At a robot's elbow, twelve large screw heads sit in a round opening in the side of the cast arm, and a lid must keep dust and fingers out. The opening is 220 mm across in a flat rim of 268 mm, with six M6 threads on a 237 mm circle, one of them straight above the hub's centre. The lid also carries a bought cable clamp, which holds a 76 mm bundle 100 mm off its face. The clamp's foot is 20 mm wide and has two M5 holes 34 mm apart. Its middle stands 15 mm behind the hub's centre and 78 mm above it, and the line of its holes leans 16° from upright, its top to the front. The moving bundle tugs at the clamp with about 60 N. Behind the lid 50 mm is free. We build 300 robots a year.

A flat disc does both jobs. It is laser-cut from 3 mm DC01, tumbled because hands meet its edge, and painted.

The diameter is 254 mm. The screw circle then lies midway between the opening and the disc's edge, with 5.2 mm of metal outside each 6.6 mm hole and the same width of seat inside it. The rim shows 7 mm all round, so a slightly rough casting edge doesn't matter.

The tug on the clamp makes 60 N × 0.1 m = 6 Nm. If it pulls along the line of the two screws, 34 mm apart, one of them takes about 180 N. If it pulls across that line, the foot tips over its long edge, only 10 mm from both screws, and they take 6 Nm / 0.01 m = 600 N together, or 300 N each. That is still little for an M5 screw. Three millimetres is too thin for a good M5 thread, so both holes are plain, 5.5 mm, for screws with nuts behind. They lie well inside the opening, where the nuts have room. Placing them in the lid saves a machined boss on the arm.

CAD program (FreeCAD, mm):

```python
"""Elbow cover. The hub's centre is the origin and the inner face lies on z = 0; x points to the back, y up the arm and z outward."""

import math
import FreeCAD as App
import Part
from FreeCAD import Vector

CLEARANCE = {3: 3.4, 4: 4.5, 5: 5.5, 6: 6.6, 8: 9, 10: 11, 12: 13.5, 16: 17.5, 24: 26}


def polar(radius, angle):
    return radius * math.cos(math.radians(angle)), radius * math.sin(math.radians(angle))


def ring(diameter, count):
    """Points on a pitch circle; they straddle the x axis."""
    return tuple(polar(diameter / 2, 180 / count + 360 * k / count) for k in range(count))


SHEET = 3
HUB_COVER = 254
HUB_COVER_BOLTS = ring(237, 6)
WRAP_CLAMP = App.Placement(Vector(15, 78, SHEET), App.Rotation(Vector(0, 0, 1), 16))  # on the elbow cover
WRAP_CLAMP_BOLTS = [WRAP_CLAMP.multVec(Vector(0, y, 0)) for y in (-17, 17)]


def hole(d, x, y):
    """What a through hole takes out of the sheet."""
    return Part.makeCylinder(d / 2, SHEET + 1, Vector(x, y, -0.5))


holes = [hole(CLEARANCE[6], x, y) for x, y in HUB_COVER_BOLTS]
holes += [hole(CLEARANCE[5], p.x, p.y) for p in WRAP_CLAMP_BOLTS]

result = Part.makeCylinder(HUB_COVER / 2, SHEET).cut(holes)
Part.show(result)
```
